The slew motor of a toy excavator needs a large first reduction in little space. All distances are from the motor's front face, along its shaft.

- Shaft: 2 mm, finely knurled, ending at 10 mm; press fit to a fixed depth.
- Driven wheel: acetal, 20 straight teeth, module 0.5, 20° pressure angle, 3.4 mm wide. Its axis crosses at 7.3 mm, offset 7.25 mm from the shaft. One motor turn moves it one tooth, in the right-handed sense.
- Free length: from 1.7 mm, at the end of the motor's 6.15 mm nose, to 13.6 mm, at another gear.
- Torque up to 1.3 N mm, with about 2 N of thrust either way; up to 12,000 rpm, greased.
- The moulder has no unscrewing moulds.
- 50,000 a year.

The offset fixes the worm's size. The wheel's pitch radius is 5 mm, which leaves 2.25 mm for the worm, so it is 4.5 mm at the pitch line and 5.4 mm outside. One start of 1.57 mm lead gives 20:1 at a lead angle of 6.3°.

Only 0.67 mm of wall remains between the thread's root and the 1.96 mm bore. PA6 yields to the shaft's knurl there without splitting, and nylon slides well on acetal.

The worm is 9 mm long and starts 2.2 mm from the motor, so the wheel's axis falls near its middle. Its bore is 7.8 mm deep; the shaft's end stops on the floor and sets the position.

The injection mould parts along the axis, so the thread opens sideways and nothing unscrews. A plain thread is undercut by up to 0.05 mm on one flank on each side of the parting line, so this one is thinned there by up to 0.06 mm, which includes 0.6° of draft. The wheel can lag there by about 0.05 mm, or 0.6°, twice a turn; a full turn still moves it one tooth. A slide draws the bore's pin, and the gate is in the middle of the closed end.

CAD program (build123d, mm):

```python
"""Worm. Nylon, one start, right-handed, with a lead angle of 6.3 degrees; the shaft's end stops on the floor of its bore.
z = 0 is the worm's open end, 2.2 mm from the motor's front face, and z points away from the motor."""

import math
from build123d import *

DRAFT, PIN_DRAFT = 0.8, 0.6  # degrees; the worm has draft only in its reliefs at the parting line
LEAN, PIN_LEAN = (math.tan(math.radians(a)) for a in (DRAFT, PIN_DRAFT))
LEAD_IN = 0.3
SHAFT_D = 2
SHAFT_OUT = 10
MODULE = 0.5
PRESSURE = 20
PRESS = 0.04  # the bore is this much smaller than the knurled shaft, which is pressed home to the bore's floor
WORM_D, WORM_L, WORM_X, WHEEL_TEETH = 4.5, 9, -41.3, 20
BOX_Y = 20
SLEW_MOTOR_X = -43.5
WHEEL = (-36.2, BOX_Y + (WORM_D + MODULE * WHEEL_TEETH) / 2)
BASE = (Align.CENTER, Align.CENTER, Align.MIN)
CUT = Mode.SUBTRACT


def turned(*profile, at=(0, 0)):
    """A profile of (radius, z) revolved about Z."""
    return Pos(*at) * Solid.revolve(Face(Wire.make_polygon([(r, 0, z) for r, z in profile])), 360, Axis.Z)


def hole(at, d, mouth, end, lean=PIN_LEAN, lead=LEAD_IN):
    """A cored hole, d across at its end, with a lead-in at its mouth."""
    r, way = d / 2, math.copysign(1, end - mouth)
    wide = r + lean * abs(end - mouth)
    return turned((0, mouth), (wide + lead, mouth), (wide, mouth + way * lead), (r, end), (0, end), at=at)


def bore(d, mouth, end, lead=LEAD_IN):
    """A gear's bore, without draft."""
    return hole((0, 0), d, mouth, end, 0, lead)


lead, r, slope = math.pi * MODULE, WORM_D / 2, math.tan(math.radians(PRESSURE))
root, over = r - 1.2 * MODULE, r + 1.2 * MODULE
first = (WHEEL[0] - WORM_X) % lead - 2 * lead
deep = root - 0.2  # all cuts go below the root, and the core then fills them up to it
section = Face(Wire.make_polygon([(x, 0, s * (lead / 4 + (x - r) * slope)) for x, s in ((deep, -1), (over, -1), (over, 1), (deep, 1))]))
groove = Solid.sweep(section, Edge.make_helix(lead, lead, r), is_frenet=True)
# From the parting line a flank runs straight along the mould's opening, here Y, until the helix falls away from it.
band = Face(Wire.make_polygon([(x, -0.2, up - lead / 4 - (x - r) * slope) for x, up in ((root / 2, 0), (root / 2, 0.2), (over, 0.2), (over, 0))]))
relief = Rot(-PIN_DRAFT, 0, 0) * Solid.extrude(band, (0, 3, 0))
with BuildPart() as worm:
    Cylinder(r + 0.9 * MODULE, WORM_L, align=BASE, rotation=(0, 0, 90))
    for k in range(round(WORM_L / lead) + 3):
        add(Pos(0, 0, first + k * lead) * groove, mode=CUT)
    for k in range(2 * round(WORM_L / lead) + 6):  # the parting plane stands at 45 degrees, and meets the thread twice a turn
        place = Pos(0, 0, first + (k / 2 + 1 / 8) * lead) * Rot(0, 0, 45 + 180 * k)
        add(place * relief, mode=CUT)
        add(place * Rot(180, 0, 0) * relief, mode=CUT)
    Cylinder(root, WORM_L, align=BASE, rotation=(0, 0, 90))  # core
    add(bore(SHAFT_D - PRESS, 0, SLEW_MOTOR_X + SHAFT_OUT - WORM_X, LEAD_IN / 2), mode=CUT)

result = worm.part
```
